Hoists pick up a wafer carrier by this flange, with up to 180 N under two opposite edges. Their SEMI E47.1 gripper fits a 142 mm square and finds 90 degree notches whose flanks meet 5 mm inside the edges: in mm from the centre, with x to the right and y to the rear, at x = −30, 0 and 50 in front, y = −30 and 0 on the right, x = −30 and 0 at the rear, and y = 0 on the left; a 90 degree cone centres in a seat 35 wide in the top face. Underneath is a block 84 square and 21 high with a 19 bore, two 4 mm dowels standing 3 out at (±30,0), and a plate below it with M4 threads at (±30,±30); the 200 flanges a year are washed, and static must be able to pass to the gripper.

Outline, notches and cone all belong to the gripper, so they are milled in one set-up from 6061-T6 plate and keep their places to each other.

The thickness is 8 mm. With 90 N at the very edge, 41 mm from the screws, the net section of about 110 × 8 mm sees 3 MPa, far below yield. At that thickness a 90 degree cone 35 mm wide at the top ends 19 mm wide at the bottom and runs on into the block's bore.

Notch roots have a 1.5 mm radius for the cutter. The corners are cut by 13 mm, and the top edge has a 2 mm chamfer. Counterbores 4.3 mm deep hide the M4 heads. The dowels enter 4.1 mm holes, 5 mm deep, which take up errors in spacing. The flange is anodised black, except for the cone and the counterbores, which stay bare for static.

The part in FreeCAD (millimetres):

```python
"""Robot flange."""

import math

import FreeCAD as App
import Part
from FreeCAD import Vector

EDGE = 0.5
TOP_EDGE = 2
FLANGE, FLANGE_T, FLANGE_CORNER = 142, 8, 13
NOTCH_DEPTH, NOTCH_R = 5, 1.5
NOTCHES = {0: (-30, 0, 50), 90: (-30, 0), 180: (0, 30), 270: (0,)}  # by side
CONE_D = 35  # 90 degree centring cone
RISER_BORE = CONE_D - 2 * FLANGE_T  # room for the tip of the gripper's cone
DOWEL_D = 4
FLANGE_HOLE = 5
FLANGE_SLIP = DOWEL_D + 0.1  # takes up the error in the spacing of two dowels
FLANGE_SCREW_GAP = 60
M4_CLEAR = 4.5
M4_BORE = 8.5
CAP_SINK = 4.3
FLANGE_SCREWS = [(s * FLANGE_SCREW_GAP / 2, t * FLANGE_SCREW_GAP / 2) for s in (-1, 1) for t in (-1, 1)]
FLANGE_DOWELS = [(s * FLANGE_SCREW_GAP / 2, 0) for s in (-1, 1)]


def side_edges(xs):
    """The front side with notches at xs, and the corner to its right."""
    half = FLANGE / 2
    root = NOTCH_DEPTH - half
    t = NOTCH_R / math.sqrt(2)
    edges = []
    start = Vector(FLANGE_CORNER - half, -half, 0)
    for x in xs:
        left = Vector(x - NOTCH_DEPTH, -half, 0)
        right = Vector(x + NOTCH_DEPTH, -half, 0)
        arc_start = Vector(x - t, root - t, 0)
        arc_middle = Vector(x, root - NOTCH_R * (math.sqrt(2) - 1), 0)
        arc_end = Vector(x + t, root - t, 0)
        edges += [
            Part.LineSegment(start, left).toShape(),
            Part.LineSegment(left, arc_start).toShape(),
            Part.Arc(arc_start, arc_middle, arc_end).toShape(),
            Part.LineSegment(arc_end, right).toShape(),
        ]
        start = right
    corner = Vector(half - FLANGE_CORNER, -half, 0)
    edges.append(Part.LineSegment(start, corner).toShape())
    edges.append(Part.LineSegment(corner, Vector(half, FLANGE_CORNER - half, 0)).toShape())
    return edges


outline = [
    edge.rotated(Vector(0, 0, 0), Vector(0, 0, 1), side)
    for side, xs in NOTCHES.items()
    for edge in side_edges(xs)
]
flange = Part.Face(Part.Wire(outline)).extrude(Vector(0, 0, FLANGE_T))
flange = flange.makeChamfer(TOP_EDGE, [e for e in flange.Edges if e.CenterOfMass.z > FLANGE_T - 0.001])
flange = flange.makeChamfer(EDGE, [e for e in flange.Edges if e.CenterOfMass.z < 0.001])

cutters = [Part.makeCone(RISER_BORE / 2, CONE_D / 2, FLANGE_T)]
for x, y in FLANGE_SCREWS:
    cutters.append(Part.makeCylinder(M4_CLEAR / 2, FLANGE_T + 2, Vector(x, y, -1)))
    cutters.append(Part.makeCylinder(M4_BORE / 2, CAP_SINK + 1, Vector(x, y, FLANGE_T - CAP_SINK)))
for x, y in FLANGE_DOWELS:
    cutters.append(Part.makeCylinder(FLANGE_SLIP / 2, FLANGE_HOLE, Vector(x, y, 0)))
for cutter in cutters:
    flange = flange.cut(cutter)

result = flange
Part.show(result)
```
